The pump of a pool robot draws mostly filtered water up through a short round duct and blows it out of the roof. Design its rotor: 12 m³/h at 2,500 rpm, and about 14 m³/h at 2,800 rpm. The motor gives 0.11 N m, of which the shaft seals use 0.02 N m.

Heights count from the upper end of the upright shaft.
- Shaft: 8 mm, with one flat that leaves 7 mm, over the top 14.5 mm; an M3 thread 8 mm deep in its end. It turns clockwise as seen from above.
- Duct: bore 60.4 mm at 10 mm below, narrowing to 60.1 mm at 3 mm below.
- Seal housing: ends 17.5 mm below.
- Outlet grille: begins 11 mm above.

The water is chlorinated or salt and carries fine grit. The rotor must come off for seal changes. 20,000 a year.

The flow sets the blade pitch. Between a 15.5 mm hub and 58 mm tips the ring is 2,450 mm², so 12 m³/h needs 1.36 m/s. A 40 mm pitch at 2,500 rpm advances 1.67 m/s, which leaves about a fifth for slip. Flow follows speed, so 2,800 rpm gives 13.4 m³/h, 4% short of 14. The torque should be about 0.06 N m, and 0.075 N m at 2,800 rpm; a test must confirm both.

The tips run a little over 1 mm from the duct. Four blades, 2.2 mm thick measured upright and 1.7 mm square to their faces at the hub, each sweep 72°. Together they cover 288° and never overlap as seen from above, so a two-part mould opens straight, with its parting winding up along each blade. Glass-filled polypropylene is stiff and takes up hardly any water.

The hub leaves over 3 mm round the shaft. Its bore has a flat to carry the torque and is closest at its upper end. A 3 mm roof rests on the shaft's end, and an M3 screw through it holds the rotor and lets it off again.

The part in CadQuery (millimetres):

```python
"""Impeller. At 2,500 rpm it takes 0.06 N m and moves 12 m3 an hour; at 2,800 rpm, for walls, 0.075 N m and 13.4. Its two seals add 0.02 N m.
Seven tenths of the flow come through the inlet, the rest through the seams of the hull.
z points up, and the shaft's upper end lies at z = 200."""

import math
import cadquery as cq

DRAFT = 1
LEAST_DRAFT = 0.6
SHUT_OFF = 5  # degrees that a step in a mould's parting leans from the pull
M3 = 3
CLEARANCE = {M3: 3.4}
SHAFT_D = 8
SHAFT_FLAT = 7
IMPELLER_Z, IMPELLER_D, BLADES, BLADE_PITCH, PUMP_SHAFT_Z = 186, 58, 4, 40, 200
BLADE_SWEEP, BLADE_T, IMPELLER_HUB = 72, 2.2, 15.5


def tan(degrees):
    return math.tan(math.radians(degrees))


def around(shape, count):
    """Copies of the shape, evenly spaced about z."""
    return [shape.rotate(cq.Vector(0, 0, 0), cq.Vector(0, 0, 1), 360 * k / count) for k in range(count)]


def flatted_bore(mouth, end):
    """The cored seat of a motor's shaft, which is closest at its end."""
    r = SHAFT_D / 2 + 0.02
    flat = SHAFT_FLAT - r + 0.04
    widening = (end - mouth) * tan(LEAST_DRAFT)
    bore = cq.Workplane("XZ").polyline([(0, mouth), (r + widening, mouth), (r, end), (0, end)]).close().revolve()
    slab = (
        cq.Workplane("XZ")
        .polyline([(-SHAFT_D, mouth), (flat + widening, mouth), (flat, end), (-SHAFT_D, end)])
        .close()
        .extrude(SHAFT_D, both=True)
    )
    return bore.intersect(slab)


def on_blade(angle):
    """The place on a blade's middle surface, so many degrees from its leading edge."""
    return cq.Location(cq.Vector(0, 0, IMPELLER_Z + 3 + BLADE_PITCH * angle / 360), cq.Vector(0, 0, 1), angle)


def blade(corners):
    """A slice of a screw of the impeller's pitch, with the section (radius, height over its middle surface)."""
    section = cq.Wire.makePolygon([cq.Vector(u, 0, v) for u, v in corners], close=True)
    return cq.Solid.makeLoft([section.moved(on_blade(k * BLADE_SWEEP / 6)) for k in range(7)])


def under_blades():
    """The room under each blade, whose rim and ends lean out toward the foot."""
    inner, outer, depth = IMPELLER_HUB / 2 - 1.5, IMPELLER_D / 2 + 3, 18
    lean = depth * tan(SHUT_OFF)
    room = blade([(inner, -depth), (outer + lean, -depth), (outer, 0), (inner, 0)])
    length, width = outer - 0.1 - inner, 0.3
    ends = [
        cq.Workplane("XY", origin=(inner + length / 2, middle, 0))
        .rect(length, width)
        .workplane(offset=-depth)
        .rect(length + 2 * lean, width + 2 * lean)
        .loft(ruled=True)
        .val()
        .moved(on_blade(angle))
        for angle, middle in ((0, width / 2), (BLADE_SWEEP, -width / 2))
    ]
    return around(room.fuse(*ends), BLADES)


r, top = IMPELLER_HUB / 2, PUMP_SHAFT_Z + 3
impeller = (
    cq.Workplane("XZ")
    .polyline([(0, IMPELLER_Z), (r, IMPELLER_Z), (r - 0.3, top), (0, top)])
    .close()
    .revolve()
    .faces(">Z")
    .edges()
    .fillet(2)
)

# under each blade the hub's draft runs the other way
height, core_r = top - IMPELLER_Z, IMPELLER_HUB / 2 - 0.45
core = cq.Solid.makeCone(core_r, core_r + height * tan(DRAFT), height, cq.Vector(0, 0, IMPELLER_Z), cq.Vector(0, 0, 1))
impeller = impeller.cut(cq.Workplane("XY").newObject([room.cut(core) for room in under_blades()]))

section = [
    (r - 2, -BLADE_T / 2),
    (IMPELLER_D / 2, -BLADE_T / 2),
    (IMPELLER_D / 2, BLADE_T / 2),
    (r - 2, BLADE_T / 2),
]
impeller = impeller.union(cq.Workplane("XY").newObject(around(blade(section), BLADES)))

screw_hole = cq.Workplane("XY", origin=(0, 0, PUMP_SHAFT_Z)).circle(CLEARANCE[M3] / 2).extrude(3)
result = impeller.cut(flatted_bore(IMPELLER_Z, PUMP_SHAFT_Z)).cut(screw_hole)
```
